The tray carries a drone's battery below the body. Origin midway between its four posts, nose toward -y, mm.
- Posts 5 mm across stand on top at (±35, ±62), with M3 threads. Payload studs come up through the tray into the same posts, so the 1.5 kg payload loads the posts directly.
- Battery: 1 kg, 60 wide and 190 long, centred at y = -10. It lies on two rubber pads, 10 × 140, centred at (±24, 9).
- Two 20 mm straps go round battery and tray, at y = -17 and y = 35.
- The landing legs leave 85 mm free to each side.
- Hard landings reach 3 g.

Mass matters, since all of it is flown. 300 a year.

Because the payload hangs on the posts, the tray carries only the battery: 30 N at 3 g. A flat plate of 1.5 mm phenolic laminate will do, routed like any sheet part.

It is 94 mm wide and 154 mm long, enough to surround the posts; the stiff battery may overhang. Strap slots of 24 × 3 mm start right at the battery's sides, so the straps pull straight down and not outward. Two windows of 32 × 44 mm lighten the middle, where no pad lies.

The narrowest strip is beside the rear window, at the waist: 40 - 16 - 3 = 21 mm. Half the load spread over the 124 mm between posts gives at most 30 MPa there, and the strapped battery stiffens it further. The chamfered front corners leave 2.5 mm of laminate outside the post holes. Six slots of 21 × 4 mm run along the edges.

The part in build123d (millimetres):

```python
"""Battery tray."""

from build123d import *

TRAY_T = 1.5
M3_CLEAR = 3.4
PLATE_CORNER_R = 4
BATTERY = (60, 190, 42)
TRAY_HALF = ((35, -68), (47, -56), (47, 17), (40, 24), (40, 51), (47, 58), (47, 86))
TRAY_SLOT_X, TRAY_SLOT_YS, TRAY_SLOT = 42.5, (-41, 3, 72), (4, 21)
TRAY_WINDOW, TRAY_WINDOW_YS = (32, 44), (-24, 40)
TRAY_POST_XY = (35, 62)
STRAP_YS = (-17, 35)
STRAP_SLOT = (3, 24)


def corners(x, y):
    return [(x, y), (-x, y), (-x, -y), (x, -y)]


with BuildPart() as tray:
    with BuildSketch() as outline:
        Polygon(*TRAY_HALF, *[(-x, y) for x, y in TRAY_HALF[::-1]], align=None)
        fillet(outline.vertices(), PLATE_CORNER_R)
        with Locations(*[(s * TRAY_SLOT_X, y) for y in TRAY_SLOT_YS for s in (1, -1)]):
            SlotOverall(TRAY_SLOT[1], TRAY_SLOT[0], rotation=90, mode=Mode.SUBTRACT)
        with Locations(*[(s * (BATTERY[0] + STRAP_SLOT[0]) / 2, y) for y in STRAP_YS for s in (1, -1)]):
            SlotOverall(STRAP_SLOT[1], STRAP_SLOT[0], rotation=90, mode=Mode.SUBTRACT)
        with Locations(*[(0, y) for y in TRAY_WINDOW_YS]):
            RectangleRounded(*TRAY_WINDOW, PLATE_CORNER_R, mode=Mode.SUBTRACT)
    extrude(amount=TRAY_T)
    with Locations(*corners(*TRAY_POST_XY)):
        Hole(M3_CLEAR / 2)

result = tray.part
```
